Needed at 800 a year, this part centres one end of a robot's suspension spring, which is 36 mm over its coils, of 3 mm wire, and presses with 33 to 90 N. The same part serves at both ends: on a moving steel plate 5 mm thick and 44 mm wide, and under a fixed one 3 mm thick, each with a 6.6 mm hole on the spring's axis through which an M6 screw comes, 12 mm long under its head. The lower plate tilts 8.7 degrees each way and shifts about 15 mm to and fro as the wheel moves, so the spring leans between its ends.

One shape for both ends means one batch on the lathe. It is turned from aluminium bar, tapped and parted off; 90 N hardly loads it.

The flange is 37 mm across and 3 mm thick, so the whole end coil rests on it and it stays inside the 44 mm plate. The spring's bore is 36 − 6 = 30 mm, and a 29 mm boss centres it with 1 mm of play.

The boss ends 10 mm above the plate. Its last 3 mm taper to 25 mm, which leads the spring on and gives the second coil room when the spring leans.

The M6 thread runs right through. The screw enters by 7 mm from the thick plate and 9 mm from the thin one, so its tip never stands out of the boss.

CAD program (OpenSCAD, mm):

```openscad
// Spring seat.

$fn = 96;

SPRING_OD = 36;
SPRING_WIRE = 3;
SEAT_T = 3;
SEAT_H = 10;

SEAT_D = SPRING_OD - 2 * SPRING_WIRE - 1;

r = SPRING_OD / 2 + 0.5;

// A round piece from its (radius, z) corners.
module turned(profile) {
    rotate_extrude() polygon(profile);
}

turned([
    [6 / 2, 0],  // M6 through
    [r, 0],
    [r, SEAT_T],
    [SEAT_D / 2, SEAT_T],
    [SEAT_D / 2, SEAT_H - 3],
    [SEAT_D / 2 - 2, SEAT_H],
    [6 / 2, SEAT_H]
]);
```
